On top of a white desk robot sits a talk key. This is the piece the finger touches; it must feel the switch click, and survive a 30 N push without crushing the switch.

Heights are from a flat seat on the inside of the shell, upward positive. Above the seat is a round hole, 5.3 mm across; the sloping outer skin is 2.7 mm up at the hole's centre. Below the seat is a slot 7 mm wide. A small circuit board lies at −1.5 and slides in level after the cap is in place. Its switch has a body 2.5 mm wide and 1.2 high, and a 1.5 mm plunger reaching 1.8 above the board. The plunger clicks after 0.25 mm and bottoms at 0.5 mm. It also returns the cap.

The cap must not fall out or rattle down the hole. 30,000 a year.

The 30 N has to bypass the switch, so the flange is the stop. It is 0.9 mm thick and lands on the board after 1.5 − 0.9 = 0.6 mm. The first 0.2 mm is free, so the plunger moves 0.4 mm: past its click, short of its end. Spread over roughly 14 mm² of flange, the push makes about 2 MPa.

The same flange, 6.6 mm across, keeps the cap behind the 5.3 mm hole. A tunnel 2.9 mm wide runs right through it, so the switch can slide in from the side, and the tunnel's roof presses the plunger.

The stem is 5 mm across and 3.5 mm high, which puts it 0.8 mm above the skin at its centre, with a 1 mm radius for the fingertip. It is ABS, injection moulded, with the gate on a flat sunk 0.5 mm into the flange so that no stub rubs in the slot.

The model, in OpenSCAD:

```openscad
// Button cap. z = 0 is the flange's face that bears on the shell. The switch slides into the tunnel, whose roof presses it.

$fn = 96;

eps = 0.01;

PLAY = 0.1;  // what is left of the plunger's travel when the flange lands
GATE_ROOM = 0.5;  // a gate on a face that fits is sunk by this, for its stub
CAP_D = 5;
CAP_L = 3.5;
CAP_FREE = 0.2;
FLANGE_D = 6.6;
FLANGE_T = 0.9;
CAP_TUNNEL = 2.9;
TACT_H = 1.8;
TACT_TRAVEL = 0.5;
CAP_TRAVEL = CAP_FREE + TACT_TRAVEL - PLAY;  // then the flange lands on the board

CAP_TAPER = 0.04;  // off the radius, over the cap's length
CAP_ROUND = 1;

module flange() {
    difference() {
        translate([0, 0, -FLANGE_T])
            cylinder(d = FLANGE_D, h = FLANGE_T);
        // flat for the gate
        translate([FLANGE_D / 2 - GATE_ROOM, -FLANGE_D / 2, -FLANGE_T - eps])
            cube([2 * GATE_ROOM, FLANGE_D, FLANGE_T + 2 * eps]);
    }
}

// tapered button with a rounded top edge
module button() {
    steps = 24;
    lean = atan(CAP_TAPER / CAP_L);
    round_z = CAP_L - CAP_ROUND;
    round_x = CAP_D / 2 - round_z * tan(lean) - CAP_ROUND / cos(lean);
    rotate_extrude()
        polygon([
            [0, -eps],
            [CAP_D / 2, -eps],
            [CAP_D / 2, 0],
            for (i = [0 : steps])
                let (a = lean + (90 - lean) * i / steps)
                    [round_x + CAP_ROUND * cos(a), round_z + CAP_ROUND * sin(a)],
            [0, CAP_L]
        ]);
}

module tunnel() {
    translate([-CAP_TUNNEL / 2, -FLANGE_D / 2 - eps, -FLANGE_T - eps])
        cube([CAP_TUNNEL, FLANGE_D + 2 * eps, TACT_H + CAP_FREE - CAP_TRAVEL + eps]);
}

difference() {
    union() {
        flange();
        button();
    }
    tunnel();
}
```
